Eighteen power connectors in each drone, 3,600 a year, have to be kept from pulling off their carriers when plugs are mated and parted by hand, with up to 100 N. Each connector has a 22 x 10 mm body, with two corners of 4 mm radius at one end, and a flange 2.5 mm wider all round and 2 mm thick; beside its long sides stand two posts 5 mm across, 21 mm apart and 2.15 mm above the flange's seat, with pilots for 2.2 mm tapping screws. In a third of the places the connector must be free to float 0.4 mm sideways to find its partner.

The same job comes 3,600 times a year, so one piece should serve every place, and a mould pays. A flat frame 1.5 mm thick needs only a plain two-plate mould without slides. PA6 is tough enough for the screws' heads and insulates.

The opening clears the connector's body by 0.4 mm all round, which is the float asked for. Where the connector is held closely by its carrier, the extra room does no harm. The frame still laps about 2 mm over the flange.

It rests on the posts, 0.15 mm above the flange, so tightening the screws cannot clamp the connector and stop its float. Two rounded ears, 6 mm wide, carry the 2.4 mm screw holes with almost 4 mm of nylon between hole and opening. The frame repeats the connector's two large corners, so a wrong way round shows at once.

The part in FreeCAD (millimetres):

```python
"""Plug retainer. Laps 2 mm over a connector's flange, and leaves it free to float sideways."""

import math

import FreeCAD as App
import Part
from FreeCAD import Vector

RETAINER_T = 1.5
RETAINER_PITCH = 21
RETAINER_HOLE = 2.4
RETAINER_POST = (5, 5.5, 1.7)
PLUG_FLOAT = 0.4
XT90 = (22, 10, 10.9, 4.5, 8)
PLUG_RIM = 2.5


def plug_outline(kind, grow=0.0):
    """Section of a connector's housing; its two large corners key it."""
    wide, high = kind[:2]
    x, y = wide / 2 + grow, high / 2 + grow
    large, small = 0.4 * high + grow, 1.6 + grow
    k = 1 - math.sqrt(0.5)
    edges = [
        Part.LineSegment(Vector(-x + small, -y, 0), Vector(x - large, -y, 0)),
        Part.Arc(Vector(x - large, -y, 0), Vector(x - k * large, -y + k * large, 0), Vector(x, -y + large, 0)),
        Part.LineSegment(Vector(x, -y + large, 0), Vector(x, y - large, 0)),
        Part.Arc(Vector(x, y - large, 0), Vector(x - k * large, y - k * large, 0), Vector(x - large, y, 0)),
        Part.LineSegment(Vector(x - large, y, 0), Vector(-x + small, y, 0)),
        Part.Arc(Vector(-x + small, y, 0), Vector(-x + k * small, y - k * small, 0), Vector(-x, y - small, 0)),
        Part.LineSegment(Vector(-x, y - small, 0), Vector(-x, -y + small, 0)),
        Part.Arc(Vector(-x, -y + small, 0), Vector(-x + k * small, -y + k * small, 0), Vector(-x + small, -y, 0)),
    ]
    return Part.Face(Part.Wire([e.toShape() for e in edges]))


def slot_outline(pitch, width):
    """Slot along y, with its end centres a pitch apart."""
    r, y = width / 2, pitch / 2
    edges = [
        Part.LineSegment(Vector(r, -y, 0), Vector(r, y, 0)),
        Part.Arc(Vector(r, y, 0), Vector(0, y + r, 0), Vector(-r, y, 0)),
        Part.LineSegment(Vector(-r, y, 0), Vector(-r, -y, 0)),
        Part.Arc(Vector(-r, -y, 0), Vector(0, -y - r, 0), Vector(r, -y, 0)),
    ]
    return Part.Face(Part.Wire([e.toShape() for e in edges]))


RETAINER_SPOTS = [(0, side * RETAINER_PITCH / 2) for side in (-1, 1)]

rim, opening = plug_outline(XT90, PLUG_RIM + PLUG_FLOAT), plug_outline(XT90, PLUG_FLOAT)
up = Vector(0, 0, RETAINER_T)
retainer = rim.extrude(up).fuse(slot_outline(RETAINER_PITCH, RETAINER_POST[0] + 1).extrude(up))
retainer = retainer.removeSplitter()
retainer = retainer.cut(opening.extrude(up))
for x, y in RETAINER_SPOTS:
    retainer = retainer.cut(Part.makeCylinder(RETAINER_HOLE / 2, RETAINER_T, Vector(x, y, 0)))

result = retainer
Part.show(result)
```
